- Seals the lid of a small electrical compartment on a floor pedal against dust, dripping coolant and oil, −10 to 50 °C.
- Datum: centre of the compartment's rim; mm.
- Rim below: flat, 80 × 78 outside, corner radius 6.5. Its walls are 2 wide, with solid corners 15 × 8.
- Lid above: flat, overhanging the rim by 2.8 at the rear and sides, but only by 0.5 in front. Hard stops hold it 1.6 off the rim.
- M4 lid screws pass at (±33.5, ±34.8).
- The stops are 4 mm studs at (±28.5, ±34.8) and must reach the rim.
- Wanted squeeze: 10 to 25 %.
- Needed: 30,000 a year.

Oil and coolant point to nitrile, and a flat seal of one thickness can be cut from sheet on a steel-rule die. In a 1.6 mm gap, 2 mm sheet is squeezed 20 %, inside the range but nearer its top.

A band only as wide as the 2 mm wall would be floppy and hard to place. This one reaches 1 mm beyond the wall outside and 1.4 mm inside, so it is 4.4 mm wide. At the rear and sides the outer lip stays under the lid's overhang. In front the lid ends 0.5 mm beyond the rim, so 0.5 mm of the lip stands out there; the wall itself is still covered over its full 2 mm.

Each screw and its neighbouring stud share one slot, 9.3 × 4.3 mm. Two separate round holes 5 mm apart would leave a strip of only 0.7 mm between them, which would tear in cutting. Around the slots at least 2.7 mm of rubber remains.

The model, in CadQuery:

```python
"""Gasket. The centre of the compartment's rim lies at x = 46, y = 0, and the gasket's underside at z = 0."""

import cadquery as cq
import math

BOX_X = 46
BOX_L = 80
BOX_W = 78
BOX_R = 6.5
BOX_WALL = 2
CORNER_L, CORNER_W = 15, 8  # corner posts
SCREW_INSET_X = 6.5
SCREW_INSET_Y = 4.2
COVER_SCREWS = [(BOX_X + i * (BOX_L / 2 - SCREW_INSET_X), j * (BOX_W / 2 - SCREW_INSET_Y)) for i in (-1, 1) for j in (-1, 1)]
GASKET_T, GASKET_LIP = 2, 1
GASKET_INSET, GASKET_HOLE = 1.4, 4.3
STUD_D, STUD_PITCH = 4, 5  # a stud beside each screw lands on the base and holds the gasket's squeeze at 20 %
STUDS = [(x + math.copysign(STUD_PITCH, BOX_X - x), y) for x, y in COVER_SCREWS]


def plate(length, width, radius):
    return (
        cq.Workplane("XY")
        .center(BOX_X, 0)
        .rect(length, width)
        .extrude(GASKET_T)
        .edges("|Z")
        .fillet(radius)
    )


def rim(grow):
    return plate(BOX_L + 2 * grow, BOX_W + 2 * grow, BOX_R + grow)


def mouth(inset=0):
    """The compartment's opening between its corner posts, made smaller all round by the inset."""
    length = BOX_L - 2 * (BOX_WALL + inset)
    width = BOX_W - 2 * (BOX_WALL + inset)
    post_x = BOX_L / 2 - CORNER_L - inset
    post_y = BOX_W / 2 - CORNER_W - inset
    post_corners = cq.selectors.BoxSelector(
        (BOX_X - post_x - 1, -post_y - 1, -1),
        (BOX_X + post_x + 1, post_y + 1, GASKET_T + 1),
    )
    return (
        plate(length, 2 * post_y, 2.5 - inset)
        .union(plate(2 * post_x, width, 2.5 - inset))
        .edges("|Z")
        .edges(post_corners)
        .fillet(2.5 + inset)
    )


holes = (
    cq.Workplane("XY")
    .pushPoints([((x + stud) / 2, y) for (x, y), (stud, _) in zip(COVER_SCREWS, STUDS)])
    .rect(GASKET_HOLE + STUD_PITCH, GASKET_HOLE)
    .extrude(GASKET_T)
    .edges("|Z")
    .fillet(STUD_D / 2)
)

result = rim(GASKET_LIP).cut(mouth(GASKET_INSET)).cut(holes)
```
